Room dust has to be caught before it reaches the blowers and fine filter of a clean bench. This element does that at the intake in the roof.

- Recess: 1,300 x 520 mm. Positions below are from its centre, x along the length.
- Below is a lattice of 54 mm square windows, 0.366 m² open in all. Above is a screwed-down grille with 10 mm holes, 0.229 m² open in all. The gap between them is 5.6 mm.
- Sixteen standoffs, 7.1 mm in diameter, cross the gap at (0, ±251), (±325, ±251), (±640, ±251), (±640, 0) and (±208, ±82.5).
- Air flows down at 0.40 m³/s. The blowers give 250 Pa at that flow, and the clean fine filter already takes about 120.
- It lifts out for cleaning once the grille is off.
- 10 to 40 °C.
- Yearly need: 600, besides spares.

The fine filter does the real cleaning, so this layer need only stop coarse dust and must cost little pressure. An open polyester fleece of class G2 does that. Air passes the lattice's windows at 0.40 / 0.366 = 1.1 m/s, where the fleece alone should take a little over 20 Pa, say 22. But the grille lies on the fleece, and air enters through its holes at 0.40 / 0.229 = 1.7 m/s. If the drop rises in step with the speed, that makes about 22 x 1.7 / 1.1 = 34 Pa. With the fine filter's 120 Pa, it still leaves nearly 100 of the blowers' 250 Pa for the grille itself and for dust.

It is 6 mm thick in a gap of 5.6 mm. The grille therefore nips it by 0.4 mm, which closes the way round its faces without crushing it.

One piece of 1,298 x 518 mm covers the whole intake, so there is no joint for dust to pass. Sixteen 7.5 mm holes fit over the standoffs and peg it at the edges and in the middle, so the suction cannot draw its edges inward.

The outline is flat and is cut by laser, which saves a cutting die 1.3 m long for 600 pieces a year.

The part in CadQuery (millimetres):

```python
"""Prefilter."""

import cadquery as cq

WIDTH = 1460
WALL = 80
INSIDE = WIDTH - 2 * WALL
GRILLE_L = INSIDE - 2
GRILLE_W = 518
GRILLE_ROW = 13
FIELD = 32
BAR_X = FIELD // 2 * GRILLE_ROW
FLEECE = 6
PEG_HOLE = 7.5
SIDES = (1, -1)  # right, left
GRILLE_HOLES = [(x, s * 251) for x in (-640, -325, 0, 325, 640) for s in SIDES] + [(s * x, y) for s in SIDES for x, y in ((640, 0), (BAR_X, 82.5), (BAR_X, -82.5))]

result = (
    cq.Workplane("XY")
    .rect(GRILLE_L, GRILLE_W)
    .extrude(FLEECE)
    .faces(">Z")
    .workplane(origin=(0, 0, FLEECE))
    .pushPoints(GRILLE_HOLES)
    .hole(PEG_HOLE)
)
```
